- Holds one arm of a quadcopter between two deck plates.
- Datum: r outward from the frame's centre along the arm, height from the arm's axis, mm.
- Decks 2 mm thick, ending at r = 112, their inner faces at heights ±14. Each has an M3 hole at r = 51, 4.1 mm holes at r = 63 and 104.5, and 2.5 mm holes at r = 71, 8 to each side.
- Arm: round tube, 16 outside, 14 inside, its inner end at r = 58. Hollow 4 mm dowels cross it vertically at r = 63 and 104.5, with M3 screws inside that pull the decks together.
- An upright standoff, 6 mm across and 21.4 long, centred at r = 51, takes a screw from each deck.
- Three 3.5 mm motor leads leave the tube inward.
- The motor lifts 25 N at r = 315 and twists with 1.2 N m.
- Damp, outdoors. 12,000 a year.

Lift at the motor pushes up at the outer dowel with 25 x 252 / 41.5 = 152 N and down at the inner one with 127 N. Both points need solid material up to the decks. With 12,000 a year, I mould it in PA6-GF30. The tube's seat is 54 mm deep and drawn straight, with 0.1 mm of play. Even a quarter of a degree of draft would narrow its floor by 0.5 mm, so it is moulded undersize and tapered, then bored to 16.1 mm. The dowel holes are moulded undersize too, and reamed.

A 29 mm wide block, cored to 2.2 mm walls, carries the inner end. From it runs a 20 mm collar, slit level on both sides from r = 91. Bosses 11 mm wide above and below bring the screw's squeeze onto the collar.

Damp nylon loses grip, so the dowels are pressed in, in 3.95 mm holes. The collar's upper jaw is the exception, at 4.1 mm: it has to slide down its dowel to close on the tube.

Two tabs hold the standoff against small cradles, and two pegs on each face place the block in the decks. The lead passage is 13.5 mm, under the tube's bore, so the leads rub on nylon and not on a cut edge. It flares to 16 mm to pass the standoff.

CAD program (CadQuery, mm):

```python
"""Root clamp. About the middle of the frame, its arm along +x."""

import math
import cadquery as cq

draft_angle = 1
m3_cored = 3.4
plate_t, gap = 2, 28
tube_r = 58
root_play = 0.1
clamp_floor_r = tube_r - root_play
post_r = 51
block_screw_r = 63
collar_screw_r = 104.5
peg_r = 71
peg_v = 8
peg_d = 2.3
seat_d, sleeve_d, slit_w, lead_in = 16.1, 20, 1, 0.4
dowel_grip = 3.95
dowel_hole = 4.1
ear_r = 112
block_r, block_w, block_corner, block_wall = (55, 80), 29, 2.5, 2.2
tab_root, tab_end_r, post_play = 18, 4.5, 0.1
cradle_w, cradle_h = 9, 1  # stops the short standoff in line with its screws
cone_d, cone_l = 26, 3
gusset_t, gusset_r, collar_slit_r = 2.5, 89, 91
collar_boss_d, block_boss_d, rib_t = 11, 7.4, 1.6
stay_r, stay = 95.5, (11, 3.5)
lead_hole, lead_flare = 13.5, 16  # way for the motor leads, under the tube's bore so that they bear on nylon, and flared to pass the standoff
short_post_d = 6
short_post_l = 21.4
tab_gap = short_post_l + post_play


def turned_x(profile):
    """A solid of revolution about x, from (x, radius) points."""
    points = [(profile[0][0], 0), *profile, (profile[-1][0], 0)]
    return cq.Workplane("XY").polyline(points).close().revolve(360, (0, 0, 0), (1, 0, 0))


def tube_seat(mouth, floor):
    """The room for an arm tube, from its lead-in to the drill's cone."""
    way, r = math.copysign(1, floor - mouth), seat_d / 2
    step = r - lead_hole / 2
    return turned_x([
        (mouth - way, r + lead_in),
        (mouth, r + lead_in),
        (mouth + way * lead_in, r),
        (floor, r),
        (floor + way * 0.6 * step, r - step),
    ])


def slit(mouth, root):
    """The level cut through both sides of a collar; it opens a little toward the mouth."""
    out = math.copysign(1, mouth - root)
    return (
        cq.Workplane("XZ")
        .polyline([
            (root, -slit_w / 2),
            (mouth + out, -slit_w / 2 - 0.2),
            (mouth + out, slit_w / 2 + 0.2),
            (root, slit_w / 2),
        ])
        .close()
        .extrude(sleeve_d / 2 + 1, both=True)
    )


cross_hole = dowel_grip
jaw_hole = dowel_hole

inner, outer = block_r
middle = (inner + outer) / 2
half, sleeve_r = gap / 2, sleeve_d / 2

block = (
    cq.Workplane("XY", origin=(middle, 0, 0))
    .placeSketch(cq.Sketch().rect(outer - inner, block_w).vertices().fillet(block_corner))
    .extrude(half, taper=draft_angle)
)

# cored from both plates' sides
web = gusset_t / 2
depth = half - web
lean = depth * math.tan(math.radians(draft_angle))
long_rib = (
    cq.Workplane("XY", origin=(middle, 0, web))
    .rect(outer - inner, rib_t + 2 * lean)
    .extrude(depth, taper=draft_angle)
)
peg_rib = (
    cq.Workplane("XY", origin=(peg_r, 0, web))
    .rect(peg_d + 0.4 + 2 * lean, block_w)
    .extrude(depth, taper=draft_angle)
)
block_boss = cq.Workplane(obj=cq.Solid.makeCone(
    block_boss_d / 2 + lean, block_boss_d / 2, depth, cq.Vector(block_screw_r, 0, web)
))
pockets = (
    cq.Workplane("XY", origin=(middle, 0, half))
    .rect(outer - inner - 2 * block_wall, block_w - 2 * block_wall)
    .extrude(-depth, taper=draft_angle)
    .cut(long_rib)
    .cut(peg_rib)
    .cut(block_boss)
)

cradle = (
    cq.Workplane("XY", origin=(post_r, 0, tab_gap / 2 - cradle_h))
    .box(inner + 1 - post_r, cradle_w, cradle_h, centered=(False, True, False))
    .moveTo(0, 0)
    .circle((short_post_d + post_play) / 2)
    .cutThruAll()
)
tab_outline = (
    cq.Sketch()
    .polygon([
        (inner + 1, -tab_root / 2),
        (inner + 1, tab_root / 2),
        (post_r - tab_end_r, 3),
        (post_r - tab_end_r, -3),
        (inner + 1, -tab_root / 2),
    ])
    .vertices("<X")
    .fillet(4)
)
tab = (
    cq.Workplane("XY", origin=(0, 0, tab_gap / 2))
    .placeSketch(tab_outline)
    .extrude(half - tab_gap / 2, taper=draft_angle)
)
collar_boss = cq.Workplane(obj=cq.Solid.makeCone(
    collar_boss_d / 2 + 0.25, collar_boss_d / 2, half, cq.Vector(collar_screw_r, 0, 0)
))
peg = cq.Workplane(obj=cq.Solid.makeCone(
    peg_d / 2, peg_d / 2 - 0.15, plate_t - 0.2, cq.Vector(peg_r, peg_v, half)
))

stays = (
    cq.Workplane("XY", origin=(stay_r, 0, 0))
    .slot2D(*stay, angle=90)
    .extrude(-half, taper=draft_angle * 0.6)
)
stay_rib = (
    cq.Workplane("XY", origin=((outer + collar_screw_r) / 2 - 1, 0, 0))
    .rect(collar_screw_r - outer, rib_t + 0.6)
    .extrude(-half, taper=draft_angle * 0.6)
)
gusset = (
    cq.Workplane("XY")
    .polyline([
        (outer - 3, -block_w / 2 + 0.3),
        (gusset_r, -sleeve_r - 2),
        (gusset_r, sleeve_r + 2),
        (outer - 3, block_w / 2 - 0.3),
    ])
    .close()
    .extrude(gusset_t / 2, both=True)
    .edges("|Z and >X")
    .fillet(1.5)
)
sleeve = turned_x([
    (inner + 1, sleeve_r),
    (outer - 1, sleeve_r),
    (outer - 1, cone_d / 2),
    (outer, cone_d / 2),
    (outer + cone_l, sleeve_r),
    (ear_r - 0.6, sleeve_r),
    (ear_r, sleeve_r - 0.6),
])
lead_way = turned_x([
    (inner - 0.5, lead_flare / 2 + 0.5),
    (inner + (lead_flare - lead_hole) / 2, lead_hole / 2),
    (clamp_floor_r, lead_hole / 2 - 0.05),
])

clamp = (
    block.cut(pockets)
    .union(tab)
    .union(cradle)
    .union(peg)
    .union(peg.mirror("XZ"))
    .union(collar_boss)
    .mirror("XY", union=True)
    .union(stays)
    .union(stay_rib)
    .union(gusset)
    .union(sleeve)
    .cut(tube_seat(ear_r, clamp_floor_r))
    .cut(lead_way)
    .cut(slit(ear_r, collar_slit_r))
)
clamp = (
    clamp.copyWorkplane(cq.Workplane("XY", origin=(0, 0, half)))
    .pushPoints([(post_r, 0)])
    .hole(m3_cored)
    .pushPoints([(block_screw_r, 0), (collar_screw_r, 0)])
    .hole(cross_hole)
    .pushPoints([(collar_screw_r, 0)])  # the upper jaw slides on its dowel, so that the screw alone closes the collar
    .hole(jaw_hole, half)
)

result = clamp
```
